A servo motor's encoder needs a rear cover that keeps out dust and water jets (IP65) and carries the encoder's cable outlet. Datum: shaft axis and joint face; z runs rearward, y up.

- Closes over a spigot 71.95 mm across and 5.5 long, which carries an O-ring.
- Body section 80 × 80. M6 heads and keys, 5 mm radius, pass at (±31.8, ±31.8).
- M3 × 40 screws at (35.5, 22) and each quarter turn; their heads bear at z = 27.5.
- M4 heads, 7 across and 4 high, stand on the joint at (22, 35.5) and each quarter turn.
- Encoder 46 across, reaching z = 25.4.
- Outlet on top: level seat 39.2 over the axis, 24 wide, z = 9.5 to 28. M2.5 screws at x = -7.5, z = 24.5 and x = 7.5, z = 16.4; O-rings under their heads seal them, as their holes may open to the inside. A 7 × 2.6 plug enters at x = 1.7, z = 23.2.
- At most 32 long.
- 30,000 a year.

The cover has to seal at two faces and clear eight screws, in a shape with notches and grooves. At 30,000 a year that is a die casting in A380, with 1° of draft outside; only the sealing faces and the outlet's holes are machined.

It is 29 mm long. The rear wall is 2.5 mm thick, which leaves 1.1 mm behind the encoder. The joint is faced and bored to 72 mm for a depth of 6 mm, so the O-ring runs on a turned surface.

Notches 4.6 mm deep clear the M4 heads by 0.6 mm. They open to the side and into the corner grooves, and lean 3° where the die halves shut on each other. The thick ribs behind them are cored out 5 mm wide.

The drafted top slopes, so the outlet's seat is milled level at 39.2 mm. The wall under it is over 5 mm thick at the screws, enough for their threads. A 10 × 6 mm window lets the plug in with the cover closed.

CAD program (CadQuery, mm):

```python
"""Encoder cover."""

from math import cos, hypot, radians, sin, sqrt, tan
import cadquery as cq

FRAME = 80
LENGTH = 178
COVER_AT = 149
RIB_EDGE, RIB_R = 26, 3  # half width and edge radius of the four flats
GROOVE_FLOOR, GROOVE_R = 39.7, 2  # corner grooves: room for M6 mounting screws
PORT = (22, 35.5)  # body screws; the cover screws mirror them
DRAFT, CORE_DRAFT, PIN_DRAFT = 1, 3, 1.5
SHUT_OFF = 3  # draft of the openings in side walls, along whose edges the halves of a mould shut on each other
STOCK = 0.5
WEB_R = 1.5
LEAD_IN = 0.5
SPIGOT_L = 5.5
CLEAR = {2.5: 2.9, 3: 3.4, 4: 4.5}
COVER_L = LENGTH - COVER_AT
COVER_SEAT, COVER_WALL, COVER_R = 72, 2.5, 1.5
HEAD_NOTCH_R, HEAD_NOTCH_L, RECESS_R, RECESS_L = 4, 4.6, 3.4, 1.5
LIGHTENING_D, LIGHTENING_L = 5, 19
BOARD_PLUG_AT, BOARD_PLUG_OFFSET, BOARD_WINDOW = 172.2, 1.7, (10, 6)  # the encoder's plug goes in through the closed cover
SCREW_OFFSET = 7.5
SMALL_OUTLET_AT = 177
SMALL_OUTLET_L = 18.5
SMALL_OUTLET_W = 24
SMALL_SEAT = 39.2
SMALL_SCREWS = ((3.5, SCREW_OFFSET), (11.6, -SCREW_OFFSET))


def lean(depth, angle):
    return depth * tan(radians(angle))


def turned(point, angle):
    x, y = point
    c, s = cos(radians(angle)), sin(radians(angle))
    return x * c - y * s, x * s + y * c


QUARTERS = (0, 90, 180, 270)
BODY_PORTS = [turned(PORT, a) for a in QUARTERS]
COVER_PORTS = [turned(PORT[::-1], a) for a in QUARTERS]


def half_section(corners):
    """A solid revolved about z from corners (r, z)."""
    return cq.Workplane("XZ").polyline(corners).close().revolve(360, (0, 0, 0), (0, 1, 0))


def body_section():
    """The section of the body: four flats with a groove at each corner."""
    floor_end = GROOVE_FLOOR * sqrt(2) - RIB_EDGE
    quarter = [(FRAME / 2, RIB_EDGE), (floor_end, RIB_EDGE), (RIB_EDGE, floor_end), (RIB_EDGE, FRAME / 2)]
    corners = [cq.Vector(*turned(c, a), 0) for a in QUARTERS for c in quarter]
    face = cq.Face.makeFromWires(cq.Wire.makePolygon(corners, close=True))
    # the groove corners lie nearer the axis than the rib edges
    between = hypot(floor_end, RIB_EDGE) + 2
    face = face.fillet2D(RIB_R, [v for v in face.Vertices() if hypot(v.X, v.Y) > between])
    face = face.fillet2D(GROOVE_R, [v for v in face.Vertices() if hypot(v.X, v.Y) < between])
    return face.outerWire()


def corner_notches(corner, radius, z, height, angle):
    """Notches round a screw head in each of four ribs, open to the rib's outer face and to the corner groove."""
    centre = (corner[0] + 1.5 * radius, corner[1] + 1.5 * radius)
    sketch = (
        cq.Sketch()
        .push([turned(centre, a) for a in QUARTERS])
        .rect(5 * radius, 5 * radius)
        .reset()
        .vertices()
        .fillet(radius)
    )
    return cq.Workplane("XY", origin=(0, 0, z)).placeSketch(sketch).extrude(height, taper=angle)


def cover_outside():
    return (
        cq.Workplane("XY")
        .add(body_section())
        .toPending()
        .extrude(COVER_L, taper=DRAFT)
        .faces(">Z")
        .edges()
        .fillet(COVER_R)
        .cut(corner_notches(PORT[::-1], RECESS_R, COVER_L, -RECESS_L, CORE_DRAFT))
    )


def head_notches():
    """Room for the heads of the rear body screws."""
    return corner_notches(PORT, HEAD_NOTCH_R, -STOCK, HEAD_NOTCH_L + STOCK, SHUT_OFF)


def cover_casting():
    """Parted at its joint face."""
    mouth_r, floor = COVER_SEAT / 2 - STOCK, COVER_L - COVER_WALL
    mouth = (
        half_section([(0, -STOCK), (mouth_r, -STOCK), (mouth_r - lean(floor, 2), floor), (0, floor)])
        .faces(">Z")
        .edges()
        .fillet(WEB_R)
    )
    # core pins widen toward the joint face
    pin_l = COVER_L - RECESS_L + STOCK
    pins = (
        cq.Workplane("XY", origin=(0, 0, -STOCK))
        .pushPoints(COVER_PORTS)
        .circle((CLEAR[3] - 0.2) / 2 + lean(pin_l, PIN_DRAFT))
        .extrude(pin_l, taper=PIN_DRAFT)
    )
    # the ribs behind the notches are cored out
    lightening = (
        cq.Workplane("XY", origin=(0, 0, HEAD_NOTCH_L))
        .pushPoints(BODY_PORTS)
        .circle(LIGHTENING_D / 2)
        .extrude(LIGHTENING_L, taper=2)
    )
    return cover_outside().cut(mouth).cut(head_notches()).cut(pins).cut(lightening)


def cover_top_holes():
    """(x, z) of the encoder outlet's screws in the cover."""
    return [(-y, SMALL_OUTLET_AT - x - COVER_AT) for x, y in SMALL_SCREWS]


SEAT_W, SEAT_START, SEAT_R = SMALL_OUTLET_W + 0.6, SMALL_OUTLET_AT - SMALL_OUTLET_L - 0.3 - COVER_AT, 3.5

seat_r, seat_l = COVER_SEAT / 2, SPIGOT_L + LEAD_IN

# seat of the spigot
spigot_seat = half_section([(0, 0), (seat_r + LEAD_IN, 0), (seat_r, 2 * LEAD_IN), (seat_r, seat_l), (0, seat_l)])

# level seat of the outlet, with its holes
outlet_seat = (
    cq.Workplane("XZ", origin=(0, SMALL_SEAT, 0))
    .center(0, SEAT_START + COVER_L / 2)
    .rect(SEAT_W, COVER_L)
    .extrude(-1)
    .edges("|Y")
    .fillet(SEAT_R)
)
outlet_holes = (
    cq.Workplane("XZ", origin=(0, SMALL_SEAT, 0))
    .pushPoints(cover_top_holes())
    .circle(2.5 / 2)
    .pushPoints([(BOARD_PLUG_OFFSET, BOARD_PLUG_AT - COVER_AT)])
    .slot2D(*BOARD_WINDOW)
    .extrude(FRAME / 10)
)

result = cover_casting().cut(spigot_seat).cut(outlet_seat).cut(outlet_holes)
```
